A servo motor slides into a narrow housing on its mounting plate, and its four M4 screws can only be turned from the plate's side; this piece gives two of them their threads behind the motor's flange. Positions count from the motor's axis. The flange is 60 mm square and 7 mm thick, with holes at (±24.75, ±24.75). Behind it the motor's body is 60 mm wide, with its corners cut away beyond 19.75 mm each way. The screws are 20 mm long and have 15.8 mm of plate, washer and flange to pass. They are loosened to tension a belt, with no hand behind to hold a spanner. Each robot takes two, so 400 a year.

Loose nuts would drop and turn, so one bar joins two threads. It slips in from the side and reaches round the motor's body as a shallow C. Pads at both ends fill the cut-away corners, and a 4.5 mm strip runs past the flank, 30.5 to 35 mm from the axis.

The body itself stops it turning: the gaps are 0.5 to 0.75 mm, enough to slide on and too little to rotate.

The screws stand 20 − 15.8 = 4.2 mm out of the flange. That settles 4 mm sheet, which uses the whole length that is left.

S235 is laser cut to outline, and the two M4 threads are tapped in a jig. Nothing is bent. Zinc plating keeps the threads free for later belt work.

The model, in CadQuery:

```python
"""Nut bar."""

import cadquery as cq

SERVO_CIRCLE, SERVO_SCREW = 70, 4
NUT_BAR_T = 4
NUT_BAR = ((20.5, -29.5), (35, -29.5), (35, 29.5), (20.5, 29.5), (20.5, 20.3), (30.5, 20.3), (30.5, -20.3), (20.5, -20.3))


def nut_bar_blank():
    return (
        cq.Workplane("XY")
        .polyline(NUT_BAR).close()
        .extrude(NUT_BAR_T)
        .edges("|Z and >X").fillet(2)
        .edges("|Z and <X").edges("<Y or >Y").fillet(1)
        .edges(cq.selectors.BoxSelector((20, -21, -1), (21, 21, NUT_BAR_T + 1))).fillet(4)
    )


def make_nut_bar():
    return (
        nut_bar_blank()
        .faces(">Z").workplane(origin=(0, 0, NUT_BAR_T))
        .polarArray(SERVO_CIRCLE / 2, -45, 90, 2, fill=False)
        .hole(SERVO_SCREW)
    )


result = make_nut_bar()
```
